A drone's two folding rotor blades are held between an upper and a lower plate on the motor's hub. We need this plate, preferably one design for both places.

- Hub: flat top, a 25.95 mm spigot 4 mm high, and four M5 threads on a 36 mm circle, at 45° to the line of the blades.
- Blades: each root is 42 mm across and 16 mm thick, with a 1 mm friction washer on each face. It turns on a screw with a shoulder 10 mm across and 30 mm long, 50 mm from the rotor's axis.
- Load: 7 kN of outward pull per blade at 2,400 rpm, shared by both plates, and 32 N m of torque.
- Both pivots must lie equally far from the axis, for balance.
- The blades swing 120° each way by hand.
- Outdoors, in spray. Two per rotor, 8,000 a year.

If each plate carries half of the spacing between them, both can be the same part. Each therefore has a 48 mm boss that rises 9 mm above the plate. Boss to boss, two of them leave 18 mm, which is the root and its two washers.

The plate is 7 mm thick. The screw's shoulder ends 2 mm short of the lower plate's outer face, so half of a blade's pull, 3.5 kN, bears there on 10 × 5 mm with 70 MPa, which 6061-T6 stands with a good margin. The pulls of the two blades cancel along the plate, so the metal runs straight from pivot to pivot, widest at the hub and rounded at the tips.

At 8,000 a year I forge the blank with 3° of draft and mill both faces. The 26 mm pilot bore and the pivot holes are cut in one set-up, since any difference between the two radii would unbalance the rotor. The four hub screws pass through 5.5 mm holes in the boss.

The model, in build123d:

```python
"""Blade clamp. Two of these, boss to boss, hold both blades."""

from math import cos, radians, sin, tan
from build123d import *

CLEAR = {3: 3.4, 4: 4.5, 5: 5.5, 6: 6.6}  # ISO 273 clearance holes
FORGE_DRAFT = 3
PILOT_D = 26
BELL_BOLTS = [(18 * cos(radians(a)), 18 * sin(radians(a))) for a in range(45, 360, 90)]  # M5 on a 36 mm circle
PIVOT_R, PIVOT_D, CLAMP_T, ROOT_T, ROOT_D, WASHER_T = 50, 10, 7, 16, 42, 1
CLAMP_H = CLAMP_T + WASHER_T + ROOT_T / 2
CUT, KEEP = Mode.SUBTRACT, Mode.INTERSECT


def outline(*corners):
    """A polygon; a third number rounds that corner."""
    turn = sum(a[0] * b[1] - b[0] * a[1] for a, b in zip(corners, corners[1:] + corners[:1]))
    with BuildSketch() as s:
        Polygon(*[c[:2] for c in corners[::1 if turn > 0 else -1]], align=None)
        for x, y, radius in (c for c in corners if len(c) == 3):
            fillet(s.vertices().sort_by_distance((x, y, 0))[0], radius)
    return s.sketch


def prism(sketch, start, end, draft=0, mode=Mode.ADD, on=Plane.XY, pattern=(Pos(),)):
    """Extrudes a sketch along the plane's normal, once at each place of the pattern; it narrows by the draft from start to end."""
    with BuildPart() as p:
        extrude(sketch, abs(end - start), dir=(0, 0, 1), taper=draft)
    solid = p.part if end > start else p.part.mirror(Plane.XY)
    add([on.offset(start).location * place * solid for place in pattern], mode=mode)


def posts(places, d, start, end, draft=0, mode=Mode.ADD, on=Plane.XY):
    """Round posts along the plane's normal, d across at their start."""
    length = abs(end - start)
    tip = d / 2 - length * tan(radians(draft))
    feet = [Plane(on.from_local_coords((x, y, start)), x_dir=on.x_dir, z_dir=on.z_dir * (end - start)) for x, y in places]
    add([Solid.make_cone(d / 2, tip, length, f) if draft else Solid.make_cylinder(d / 2, length, f) for f in feet], mode=mode)


def holes(places, d, start, end, draft=0, on=Plane.XY):
    posts(places, d, start, end, draft, CUT, on)


def turned(*corners, mode=Mode.ADD, on=Plane.XY):
    """Revolves (radius, height) corners about the plane's normal."""
    with BuildPart() as p:
        revolve(Plane.XZ * outline(*corners), Axis.Z)
    add(on.location * p.part, mode=mode)


CENTRE = [(0, 0)]


def clamp_forging():
    tip = PIVOT_R + ROOT_D / 2
    with BuildPart() as p:
        prism(outline((0, -27, 60), (tip, -20, 21), (tip, 20, 21), (0, 27, 60), (-tip, 20, 21), (-tip, -20, 21)), -1, CLAMP_T + 1, FORGE_DRAFT)
        posts(CENTRE, 51, CLAMP_T, CLAMP_H + 1, FORGE_DRAFT)
    return p.part


CLAMP_BOSS = 48

with BuildPart() as p:
    add(clamp_forging())
    turned((PILOT_D / 2, 0), (80, 0), (80, CLAMP_T), (CLAMP_BOSS / 2, CLAMP_T), (CLAMP_BOSS / 2, CLAMP_H), (PILOT_D / 2, CLAMP_H), mode=KEEP)
    holes(BELL_BOLTS, CLEAR[5], 0, CLAMP_H)
    holes([(PIVOT_R, 0), (-PIVOT_R, 0)], PIVOT_D, 0, CLAMP_T)

result = p.part
```
